Cooling air enters a cell sorter through its left wall, and this part holds the filter there and carries the fan behind it. From the front left corner on the bench, the 2 mm steel wall has its outer face at x = 0 and an opening at y 456–676, z 168–340. A foam pad of 220 x 172 x 12 mm fills the opening and is kept in by a flat grille on the outer face, so users can change it from outside. The fan is 120 mm square with a 116 mm bore and M4 through bolts on a 105 mm square, centred at y = 566, z = 254; it weighs 170 g and moves 135 m³/h. The part sits against the wall's inner face, and 200 are wanted each year.

The pad must neither rattle nor be crushed, so the box's floor lies 12 mm behind the wall's outer face, exactly the pad's thickness. The grille presses on one side and the floor backs the other.

I fold the box from 2 mm DC01: a laser-cut blank with four sides bent on a brake, whose edges are welded to the wall's back. The inside matches the 220 x 172 mm opening, so the pad slides in without catching on an edge and leaves no gap along its sides for unfiltered air. At the four corners, though, the bends leave slots 2.8 mm wide between the sides, through which the fan would draw warm air back from the cabinet. I have them welded shut against a copper bar held inside, which keeps the bead out of the pad's way.

The air hole is 116 mm, the same as the fan's bore, so no rim stands in the stream. Left plain, it passes 135 m³/h at 0.0375 / 0.0106 = 3.5 m/s.

But a plain hole is a hazard: with grille and pad off, nothing keeps a user's fingers from the fan's blades, which may be turning. I therefore cut it as seven ring-shaped slots 4 mm wide, with 2 mm rings between them and a 36 mm disc in front of the fan's hub, all held by four spokes 4 mm wide. The slots may be no wider, because the blades run less than 7 mm behind the floor's front face, and ISO 13857 asks for 10 mm behind a 6 mm slot but only 2 mm behind one of 4 mm. The laser cuts them in the same blank. The air then passes at 0.0375 / 0.00624 = 6.0 m/s.

Four 4.5 mm holes take the fan's bolts, which run right through the fan to nuts behind it. The box therefore needs no threads. The bolts' button heads stand 2.2 mm into the pad's space, and the foam gives way round them. The fan's weight of 1.7 N is no load for this sheet.

CAD program (OpenSCAD, mm):

```openscad
// Fan box.

$fn = 180;

T = 2;
FAN_X = 12;
FAN_BOX = [456, 676, 168, 340];
FAN_AT = [566, 254];
FAN_PITCH = 105;
HUB_D = 36;  // disc in front of the fan's hub
SLOT = 4;  // no wider, or fingers reach the blades
RING = 2;
SPOKE = 4;
FAN_SCREWS = [for (a = [-1, 1], b = [-1, 1]) FAN_AT + [a, b] * FAN_PITCH / 2];
eps = 0.01;

module wall_x(x) {
    translate([x, 0, 0]) rotate([90, 0, 90]) children();
}

// A square bend, inner radius t, on the edge a-b of a sheet that lies left of it;
// leg is the outside length, down from the top of the sheet.
module flange(a, b, leg, t) {
    d = b - a;
    translate([a.x, a.y, t]) rotate(atan2(d.y, d.x))
        rotate([-90, 0, -90]) linear_extrude(norm(d)) {
            intersection() {
                translate([0, 2 * t]) difference() {
                    circle(2 * t);
                    circle(t);
                }
                square(2 * t);
            }
            translate([t, 2 * t]) square([t, leg - 2 * t]);
            // root, sunk into the sheet
            translate([-eps, 0]) square([eps, t]);
        }
}

// Sheet to outside sizes, with a flange down from each edge; children are the cuts.
module pan(u0, u1, v0, v1, t, leg) {
    bend = 2 * t;
    corners = [
        [u0 + bend, v0 + bend],
        [u1 - bend, v0 + bend],
        [u1 - bend, v1 - bend],
        [u0 + bend, v1 - bend]
    ];
    linear_extrude(t) difference() {
        polygon(corners);
        children();
    }
    for (i = [0:3])
        flange(corners[i], corners[(i + 1) % 4], leg, t);
}

module rounds(spots, d) {
    for (p = spots) translate(p) circle(d = d);
}

// Ring-shaped slots that keep fingers from the fan's blades; four spokes hold the rings.
module finger_slots(d) {
    difference() {
        for (r = [HUB_D / 2 : SLOT + RING : d / 2 - SLOT])
            difference() {
                circle(r + SLOT);
                circle(r);
            }
        for (a = [0, 90])
            rotate(a) square([d + 2, SPOKE], center = true);
    }
}

// A pan welded behind a window of the side panel; the slots at its corners are welded shut.
module recess(y0, y1, z0, z1, deep) {
    wall_x(deep)
        pan(y0 - T, y1 + T, z0 - T, z1 + T, T, deep) children();
}

recess(FAN_BOX[0], FAN_BOX[1], FAN_BOX[2], FAN_BOX[3], FAN_X) {
    translate(FAN_AT) finger_slots(116);
    rounds(FAN_SCREWS, 4.5);
}
```
